- Arm that carries a robot thumb and swings it across the palm. Datum: z is the swing axis; x points to the thumb, y to the back.
- Swing shaft: fixed in the arm, 5 mm with a flat 2.1 mm from its axis below, and 3 mm above. Between them is a fixed barrel of 3.4 mm radius from z = -4.9 to 4.9, with bush flanges 0.2 mm high.
- Beyond the barrel, 5 mm radius is free round the axis, from z = -11.4 to 9.9. Below the barrel it is 7.2 mm from the back round to the side away from the thumb, where the arm's tail swings.
- Thumb: two ears 10.4 mm apart, centred on y = -4.5, on a 4 mm pin along y at x = 36, z = -0.5.
- Thumb drive: a link, lying from y = -6.8 to -4.8, on a 2 mm pin at x = 43.8, z = -4.1. It pushes or pulls up to 352 N.
- Base plate behind: y = 0.5 at x = 9, rising to 5.6 at x = 25.
- Three thin leads run from thumb to base.
- 15 N on the thumb, indoors; 1,000 a year.

The arm is a curved, tapering body between two axes that lie square to each other. I cast it in A356 and cut only what must fit: the notch, the pin holes and the shaft's bores.

The notch is 10.3 mm high and takes the barrel with its flanges. Knuckles of 3.7 mm radius stand above and below it. The lower one is broached with a flat, so the swing torque passes without play.

At the outer end is a tongue, 10 mm wide, that fills the thumb's ears with 0.2 mm on each side. A slot of 2.3 mm in it takes the drive link, so the 2 mm pin is held on both sides. The link lies nearer the thinner side, 2.55 mm, which takes about 60% of the 352 N, or 41 MPa.

The leads lie in a groove 3 mm wide in the back, covered by the base plate until the thumb swings out. The metal under this groove is the thickest, and gets its own riser at the foundry.

The part in build123d (millimetres):

```python
"""Sector."""

import cmath
import math
from collections import namedtuple
from build123d import *

PIN = 2.0  # all link pins
PRESS = -0.02
LEAD_IN = 0.3
BLEND = 0.5
SIDE_PLAY = 0.25
LINK_PLAY = 0.15
THUMB_LEAN = 13.0
BARREL_HALF = 4.9
SHAFT_FOOT = (5.0, 2.1)
SHAFT_TIP_D = 3.0
SECTOR_FRONT = [(-4, 9.3), (9, 8.6, 20), (19, 10.3), (29.6, -3.2, 3), (30.2, -9.3, 1), (12, -11.6, 40), (-6.5, -10.3, 0.8), (-6.5, -5.2), (-4, -5.2)]
SECTOR_PLAN = [(-6.5, -1.6), (24, -13.6, 6), (31, -13.6), (31, 4.6), (25, 4.6), (9, -0.4), (-6.5, -0.4)]
SECTOR_KNUCKLE_R, SECTOR_NOTCH, TONGUE_X = 3.7, (3.6, BARREL_HALF + SIDE_PLAY), 5.0
THUMB_PIVOT = (36.0, -4.5, -0.5)
Pivot = namedtuple("Pivot", "d half thread screw")  # a pin pressed right through; the screws in its ends only keep the bushes
BASE_PIN = Pivot(4.0, 8.9, 2.5, 4)
HORN = (8.4, -1.8)
THUMB_LINK_X = 0.3
THUMB_LINK_T = 2.0
ADD, CUT, KEEP = Mode.ADD, Mode.SUBTRACT, Mode.INTERSECT
Y = Vector(0, 1, 0)
Z = Vector(0, 0, 1)
SIDES = (1, -1)
Bore = namedtuple("Bore", "kind at along d depth drill drill_depth lead flat")


def uv(point):
    return point.real, point.imag


def outline(corners):
    """A sketch through corners (u, v) or (u, v, radius)."""
    if sum(a[0] * b[1] - a[1] * b[0] for a, b in zip(corners, corners[1:] + corners[:1])) < 0:
        corners = corners[::-1]
    points, ends, edges = [complex(*c[:2]) for c in corners], [], []
    for k, (corner, p) in enumerate(zip(corners, points)):
        a, b = ((q - p) / abs(q - p) for q in (points[k - 1], points[(k + 1) % len(points)]))
        radius, half = (corner[2] if len(corner) > 2 else 0), abs(cmath.phase(a / b)) / 2
        reach = radius / math.tan(half)
        ends.append((p + a * reach, p + b * reach))
        if radius:
            crown = p + (a + b) / abs(a + b) * radius * (1 / math.sin(half) - 1)
            edges.append(Edge.make_three_point_arc(uv(ends[-1][0]), uv(crown), uv(ends[-1][1])))
    edges += [Edge.make_line(uv(a[1]), uv(b[0])) for a, b in zip(ends, ends[1:] + ends[:1]) if abs(a[1] - b[0]) > 1e-6]
    face = Face(Wire(edges))
    return face if face.normal_at().Z > 0 else -face


def disc(centre, radius):
    return Face(Wire.make_circle(radius, Plane(origin=(*centre, 0))))


def box(u0, u1, v0, v1, radius=0):
    return outline([(u0, v0, radius), (u1, v0, radius), (u1, v1, radius), (u0, v1, radius)])


def merged(*faces):
    return faces[0].fuse(*faces[1:]).clean().face()


def lever(*circles):
    """Circles (centre, radius), each joined to the next by their tangents."""
    faces = []
    for (a, ra), (b, rb) in zip(circles, circles[1:]):
        a, b = complex(*a), complex(*b)
        way = (b - a) / abs(b - a)
        left, right = (way * cmath.exp(1j * s * math.acos((ra - rb) / abs(b - a))) for s in SIDES)
        faces.append(Face(Wire([Edge.make_line(uv(a + ra * right), uv(b + rb * right)), Edge.make_three_point_arc(uv(b + rb * right), uv(b + rb * way), uv(b + rb * left)),
                                Edge.make_line(uv(b + rb * left), uv(a + ra * left)), Edge.make_three_point_arc(uv(a + ra * left), uv(a - ra * way), uv(a + ra * right))])))
    return merged(*faces) if len(faces) > 1 else faces[0]


def d_shape(d, flat):
    """A round with one flat, toward +u."""
    return (disc((0, 0), d / 2) - box(flat, d, -d, d)).face()


def front_prism(sketch, y0, y1):
    return Solid.extrude(Plane.XZ.offset(-y0) * sketch, Y * (y1 - y0))


def deep(sketch, y0, y1, mode=ADD):
    """Extrudes a front view (x, z) along y."""
    extrude(Plane.XZ.offset(-y0) * sketch, y1 - y0, dir=Y, mode=mode)


def upright(sketch, z0, z1, mode=ADD):
    """Extrudes a plan view (x, y) along z."""
    extrude(Plane.XY.offset(z0) * sketch, z1 - z0, dir=Z, mode=mode)


def broached(d, flat, fit=PRESS):
    """The bore that is pressed on a seat with a flat; a turned seat takes twice the fit of a ground one."""
    return d + fit, flat + fit / 2


def reamed(at, along, d, depth, lead=0, drill=None, drill_depth=None, flat=False):
    return Bore("ream", Vector(at), along, d, depth, drill or round(d - 0.2, 1), drill_depth or depth + 0.6, lead, flat)


def holes(bores):
    """Cuts each hole with its lead-in, its pilot and the drill's point."""
    for b in bores:
        r, pilot = b.d / 2, b.drill / 2
        mouth = [(r + b.lead, 0), (r, b.lead)] if b.lead else [(r, 0)]
        profile = [(0, 0), *mouth, (r, b.depth), (pilot, b.depth), (pilot, b.drill_depth), (0, b.drill_depth + (0 if b.flat else 0.6 * pilot))]
        profile = [p for k, p in enumerate(profile) if math.dist(p, profile[k - 1]) > 1e-6]
        revolve(Plane(b.at, z_dir=b.along) * (Plane.XZ * outline(profile)), Axis(b.at, b.along), mode=CUT)


def on_sector(point):
    """A point of the thumb's side view in the sector's front view."""
    return uv(complex(THUMB_PIVOT[0], THUMB_PIVOT[2]) + complex(*point) * cmath.rect(1, -math.radians(THUMB_LEAN)))


def through_tongue(point):
    x, z = on_sector(point)
    return x, THUMB_PIVOT[1] - TONGUE_X, z


SECTOR_LEAD_WAY = (-3.4, 3.0)  # y, z
SECTOR_HOLES = [reamed(through_tongue((0, 0)), Y, BASE_PIN.d + PRESS, 2 * TONGUE_X + 0.5, LEAD_IN), reamed(through_tongue(HORN), Y, PIN + PRESS, 2 * TONGUE_X + 0.5),
                reamed((0, 0, SECTOR_FRONT[0][1]), -Z, SHAFT_TIP_D + PRESS, 5)]
SECTOR_BORE = broached(*SHAFT_FOOT)


def sector_lead_room():  # a groove, and the pocket where the leads come down from the motors
    y, z = SECTOR_LEAD_WAY
    return front_prism(box(6, 30, z - 1.5, z + 1.5), y - 1.8, 10) + front_prism(box(24, 30.8, z - 1.5, 8, 1), THUMB_PIVOT[1] - 3.4, 10)


def sector_blank(stock=0.0):
    middle, (a, b) = THUMB_PIVOT[1], map(Vector, (p[:2] for p in SECTOR_PLAN[:2]))
    face = Plane(a + (b - a) * (SECTOR_NOTCH[0] - a.X) / (b.X - a.X), Z, Z.cross(b - a))
    with BuildPart() as part:
        upright(merged(outline(SECTOR_PLAN), disc((0, 0), SECTOR_KNUCKLE_R)), -15, 15)
        deep(outline(SECTOR_FRONT), -20, 10, KEEP)
        rim = part.faces().filter_by(face).sort_by(SortBy.AREA)[-1].edges().sort_by(Axis.Z)
        fillet([rim[0], rim[-1]], BLEND)
        deep(lever(*(((x, 0), SECTOR_NOTCH[1] - stock) for x in (-20, SECTOR_NOTCH[0]))), -20, 10, CUT)
        add(Solid.make_cone(SECTOR_NOTCH[1] + 2.2, SECTOR_NOTCH[1] - 0.8, 3, face.offset(-1)), mode=CUT)  # chamfer round the notch
        deep(lever(((23, -2), 5.5), (on_sector((0, 0)), 4.6), (on_sector(HORN), 2.2)), middle - TONGUE_X, middle + TONGUE_X)
        deep(box(on_sector((4, 0))[0], 50, -10, 10), middle - THUMB_LINK_X - THUMB_LINK_T - LINK_PLAY, middle - THUMB_LINK_X + LINK_PLAY, CUT)
        add(sector_lead_room(), mode=CUT)
    return part.part


with BuildPart() as part:
    add(sector_blank())
    holes(SECTOR_HOLES)
    upright(d_shape(*SECTOR_BORE), -15, 0, CUT)

result = part.part
```
